Inside a cabinet 317.6 mm square, this floor separates the clean air under a filter from the blower, and carries the blower, up to 5 kg, on four M4 points. From the cabinet's centre (x right, y back) those are at (−73, −117), (49, −130), (127, 75) and (−73, 75); the blower's axis is at (15, −25), its inlet seal has a 154 mm bore, and its 160 mm wheel runs 16.5 mm below the floor's underside. With the filter out, fingers must not reach the wheel (ISO 13857), yet 144 m³/h must pass; three M4 earth points are needed at x = −125, y = −60, −35 and −10, and stops in the cabinet's side walls sit 15 mm above the underside. We make 500 a year.

The floor doubles as the fan's guard, which saves a separate grille. Square holes of 8 mm need 15 mm to the blades, and there are 16.5. Inside the seal's bore, 164 of them fit on a 10 mm pitch: 10,500 mm² open, so 0.04 m³/s passes at 3.8 m/s. The 2 mm webs stay wider than the sheet is thick.

It is a pan of 1.5 mm DC01, laser cut and folded, 317.2 mm square to slip into the cabinet with 0.2 mm a side. Its 15 mm walls point up, so their edges meet the stops and give a face for spot welds. Seven 4 mm holes take clinch studs: four for the blower and three for earth. The gaps at the corners are closed with sealant.

The model, in CadQuery:

```python
"""Fan deck."""

from math import hypot, sqrt
import cadquery as cq

SKIN = 1.2
PLATE = 1.5
CORNER_GAP = 0.2  # a folded pan keeps this gap and a corner relief, which weld or sealant closes
M4_STUD = 4
BODY = 320
WALL_FLANGE = 15
INSIDE = BODY - 2 * SKIN
PAN = INSIDE - 0.4  # with room for the scatter of the folds
FAN = (15, -25)
FAN_SEAL_BORE = 154
FAN_GUARD_HOLE, FAN_GUARD_PITCH = 8, 10  # the upper face is 18 from the blades, the underside 16.5; ISO 13857 asks for 15
MOUNTS = ((-88, -92), (34, -105), (112, 100), (-88, 100))
EARTHS = ((-125, -60), (-125, -35), (-125, -10))


def pan(size, height, t):
    """Square pan with four walls folded up."""
    flat, wall = size - 4 * t, height - 2 * t
    strip = (
        cq.Workplane("XZ")
        .moveTo(-size / 2, height)
        .vLine(-wall)
        .tangentArcPoint((2 * t, -2 * t))
        .hLine(flat)
        .tangentArcPoint((2 * t, 2 * t))
        .vLine(wall)
        .hLine(-t)
        .vLine(-wall)
        .tangentArcPoint((-t, -t))
        .hLine(-flat)
        .tangentArcPoint((-t, t))
        .vLine(wall)
        .close()
        .extrude(flat / 2, both=True)
    )
    walls = (
        cq.Workplane("XZ")
        .center(0, height - wall / 2)
        .rarray(size - t, 1, 2, 1)
        .rect(t, wall)
        .extrude(flat / 2 + t - CORNER_GAP, both=True)
    )
    strip = strip.union(walls)
    return strip.union(strip.rotate((0, 0, 0), (0, 0, 1), 90))


count, reach = FAN_SEAL_BORE // FAN_GUARD_PITCH + 1, FAN_SEAL_BORE / 2 - FAN_GUARD_HOLE / sqrt(2)
steps = [(i - (count - 1) / 2) * FAN_GUARD_PITCH for i in range(count)]
grille = [(x, y) for x in steps for y in steps if hypot(x, y) < reach]

fan = cq.Workplane("XY", origin=(*FAN, 0))
guard = fan.pushPoints(grille).rect(FAN_GUARD_HOLE, FAN_GUARD_HOLE).extrude(PLATE)
mounts = fan.pushPoints(MOUNTS).circle(M4_STUD / 2).extrude(PLATE)
earths = cq.Workplane("XY").pushPoints(EARTHS).circle(M4_STUD / 2).extrude(PLATE)

result = pan(PAN, WALL_FLANGE, PLATE).cut(guard).cut(mounts).cut(earths)
```
